We need the housing of a small geared stepper motor, 900,000 a year. Datum: centre of its underside, z up, leads toward -y.

It must close the magnetic path between round steel plates 26.84 mm across, at z = 5.4 to 6.4 and 10.7 to 11.8, and grip them. A flat plate 24.4 mm across lies on its floor. A terminal block 12.3 mm wide and a wire cover 14.6 mm wide come out at -y; the wire cover rests at z = 2.7 and hooks behind the opening's edges.

The lid is 0.8 mm thick, underside at z = 18.2. It reaches the outside in four arms: 7.76 mm wide at +x and -x, 9.96 at +y, 17.36 at -y. Its top has pockets 0.5 mm deep and 3 mm wide at 45, 135, 215 and 325 degrees, from radius 11.8 outward. The motor hangs from this lid and reacts up to 97 mN m.

Room: 31 mm across. Nothing may stand above z = 19.2. Dry indoor use.

The housing has to carry flux, so it is steel. At this volume a cup drawn from 0.6 mm galvanised sheet is cheapest. It is 28 mm outside and 26.8 inside, 0.04 less than the plates.

A closed tube would hardly give under that interference. The window, 14.7 mm wide, therefore runs from a sill at z = 2.7 right through the rim; the slit wall springs open and grips each plate. Below the sill the ring stays whole. The inside floor corner has a 1.2 mm radius for drawing, just outside the 24.4 mm floor plate.

Four notches have their floors at z = 18.2, so the lid rests metal to metal and its height does not depend on the fastening. Between them, four tongues 1.8 mm wide are folded 0.6 mm inward into the lid's pockets. They are 0.5 mm thick there and end at z = 19, below the limit. No screws are needed.

CAD program (CadQuery, mm):

```python
"""Can."""

from math import cos, radians, sin
import cadquery as cq

LEAD_IN, FINE_LEAD_IN = 0.3, 0.15  # the fine one where the wall is too thin for more
CAN_D, CAN_H, CAN_T = 28, 19, 0.6
CAN_R = CAN_D / 2
BORE_R = CAN_R - CAN_T
CAN_CORNER = 1.2  # inside, at the floor
WINDOW_W, SILL_Z = 14.7, 2.7
EAR_NOTCH_W, KEY_NOTCH_W, TONGUE_NOTCH_W = 8, 10.2, 17.6
STAKE_ANGLES = (45, 135, 215, 325)
STAKE_W, STAKE_REACH = 1.8, 0.6  # tongues of the rim, folded over the cover; each bears about 125 N
COVER_T = 0.8
COVER_Z = CAN_H - COVER_T
POCKET_DEPTH = 0.5


def polar(r, angle, about=(0, 0)):
    return about[0] + r * cos(radians(angle)), about[1] + r * sin(radians(angle))


def cup(height):
    """The drawn cup, with a lead-in inside its rim."""
    outer_corner = CAN_CORNER + CAN_T
    return (
        cq.Workplane("XZ")
        .moveTo(0, 0)
        .lineTo(CAN_R - outer_corner, 0)
        .tangentArcPoint((CAN_R, outer_corner), relative=False)
        .lineTo(CAN_R, height)
        .lineTo(BORE_R + FINE_LEAD_IN, height)
        .lineTo(BORE_R, height - LEAD_IN)
        .lineTo(BORE_R, CAN_T + CAN_CORNER)
        .tangentArcPoint((BORE_R - CAN_CORNER, CAN_T), relative=False)
        .lineTo(0, CAN_T)
        .close()
        .revolve(360, (0, 0), (0, 1))
    )


def window_cutter():
    """The window for the terminals and the notch for the cover's tongue, seen from the front."""
    half = [(WINDOW_W / 2, SILL_Z), (WINDOW_W / 2, COVER_Z - LEAD_IN), (WINDOW_W / 2 + LEAD_IN, COVER_Z), (TONGUE_NOTCH_W / 2, COVER_Z), (TONGUE_NOTCH_W / 2, CAN_H + CAN_T)]
    return cq.Workplane("XZ").polyline(half + [(-x, z) for x, z in reversed(half)]).close().extrude(CAN_D)


def notched_cup():
    # notches for the cover's ears and key
    notch_plane = cq.Workplane("XY", origin=(0, 0, COVER_Z))
    ears = notch_plane.rect(2 * CAN_D, EAR_NOTCH_W).extrude(COVER_T)
    key = notch_plane.center(0, CAN_D / 2).rect(KEY_NOTCH_W, CAN_D).extrude(COVER_T)
    return cup(CAN_H).cut(ears).cut(key).cut(window_cutter())


def stake_blocks():
    """Where the four tongues stand on the rim."""
    places = [cq.Location(cq.Vector(*polar(BORE_R, angle), 0), cq.Vector(0, 0, 1), angle) for angle in STAKE_ANGLES]
    sketch = cq.Sketch().push(places).rect(4 * CAN_T, STAKE_W)
    return cq.Workplane("XY", origin=(0, 0, COVER_Z)).placeSketch(sketch).extrude(COVER_T)


def folded_stakes():
    seat = CAN_H - POCKET_DEPTH
    fold = (
        cq.Workplane("XZ")
        .moveTo(BORE_R - STAKE_REACH, seat)
        .lineTo(BORE_R, seat)
        .lineTo(BORE_R, COVER_Z)
        .lineTo(CAN_R, COVER_Z)
        .lineTo(CAN_R, CAN_H - CAN_T)
        .tangentArcPoint((CAN_R - CAN_T, CAN_H), relative=False)
        .lineTo(BORE_R - STAKE_REACH, CAN_H)
        .close()
        .revolve(360, (0, 0), (0, 1))
    )
    return fold.intersect(stake_blocks())


result = notched_cup().cut(stake_blocks()).union(folded_stakes())
```
